The hub of a six-rotor drone is two 2 mm plates, with their inner faces 44 mm apart. Between the arms the plates need a support that also takes a screw from the side, for the cover or a bulkhead.

Measured from the hub's axis and the lower plate's inner face:

- Both plates have a clearance hole for an M4 screw at radius 173 mm.
- The lower plate has a hole for a 4 mm pin at radius 163 mm. Over some of the supports the upper plate has one too.
- The side screw is M4. It comes in radially at height 38 mm, and the cover's inner face is at radius 187.6 mm there.
- Electronics reach out to radius 137 mm. At the rear support, the rim of a cable grommet in the lower plate reaches radius 154.5 mm, and stands 2 mm above the plate's inner face.
- Load: 200 N of push or pull, from a full tank above at 3 g.
- Tightening the side screw must not turn the support.
- 500 a year.

The load is tiny: 200 N on 300 mm² is under 1 MPa. The holes set the size, so I use 30 x 10 mm flat bar in 6061, sawn to 44 mm. Only drilling, tapping and reaming in a jig remain.

The bar reaches from radius 157 to 187 mm, which brings its outer end just inside the cover, and leaves 2.5 mm between its inner end and the grommet. An M4 thread 8 mm deep enters each end at 173 mm, with 3 mm of metal at either side. The side thread is 7 mm deep. Its drill stops about 3 mm short of the upper thread.

A single screw would let the post turn, so each end also has a reamed hole for a pin at 163 mm. At 3.98 mm it holds the pin tight, while the plate's hole leaves it free. Both ends are alike, so any post fits any place.

The part in build123d (millimetres):

```python
"""Hub post. Stiffens the plates between two arms, and takes a screw of the shell or the bulkhead. A pin keeps it from turning."""

from build123d import *

PITCH = {3: 0.5, 4: 0.7, 5: 0.8, 6: 1.0}  # metric coarse threads
HUB_THREAD = 8
SHELL_THREAD = 7
DOWEL_D = 4
DOWEL_SEAT = 8
DOWEL_FIT = 0.02
ARM_Z = 560
HUB_GAP = 44
DECK_Z = ARM_Z - HUB_GAP / 2
POST_R = 173
POST_DOWEL_R = 163
POST_OUT = 187
POST_W = 30
POST_T = 10
SHELL_SCREW_Z = 576
X = Vector(1, 0, 0)
Z = Vector(0, 0, 1)
ON_BASE = (Align.CENTER, Align.CENTER, Align.MIN)


def facing(point, way):
    """A place whose z axis points that way."""
    return Plane(origin=point, z_dir=way).location


def rod(d, start, way, length, mode=Mode.ADD):
    with Locations(facing(start, way)):
        Cylinder(d / 2, length, align=ON_BASE, mode=mode)


def hole(d, mouth, way, depth):
    rod(d, mouth, way, depth, Mode.SUBTRACT)


def tapped(size, mouth, way, depth):
    """A blind thread, and the tap drill three pitches deeper."""
    hole(size, mouth, way, depth)
    hole(size - PITCH[size], mouth, way, depth + 3 * PITCH[size])


def reamed(d, mouth, way, depth):
    """A blind hole for a dowel, which ends in the drill's point."""
    hole(d, mouth, way, depth)
    with Locations(facing(Vector(mouth) + way * depth, way)):
        Cone(d / 2 - 0.1, 0, 0.3 * d, align=ON_BASE, mode=Mode.SUBTRACT)


def block(xs, ys, zs, mode=Mode.ADD, r=0, along=Axis.Z):
    """A box between limits, with the edges along one axis rounded."""
    box = Solid.make_box(xs[1] - xs[0], ys[1] - ys[0], zs[1] - zs[0], Plane((xs[0], ys[0], zs[0])))
    add(box.fillet(r, box.edges().filter_by(along)) if r else box, mode=mode)


with BuildPart() as part:
    block((POST_OUT - POST_W, POST_OUT), (-POST_T / 2, POST_T / 2), (0, HUB_GAP))
    tapped(4, (POST_R, 0, 0), Z, HUB_THREAD)
    tapped(4, (POST_R, 0, HUB_GAP), -Z, HUB_THREAD)
    tapped(4, (POST_OUT, 0, SHELL_SCREW_Z - DECK_Z), -X, SHELL_THREAD)
    reamed(DOWEL_D - DOWEL_FIT, (POST_DOWEL_R, 0, 0), Z, DOWEL_SEAT)
    reamed(DOWEL_D - DOWEL_FIT, (POST_DOWEL_R, 0, HUB_GAP), -Z, DOWEL_SEAT)

result = part.part
```
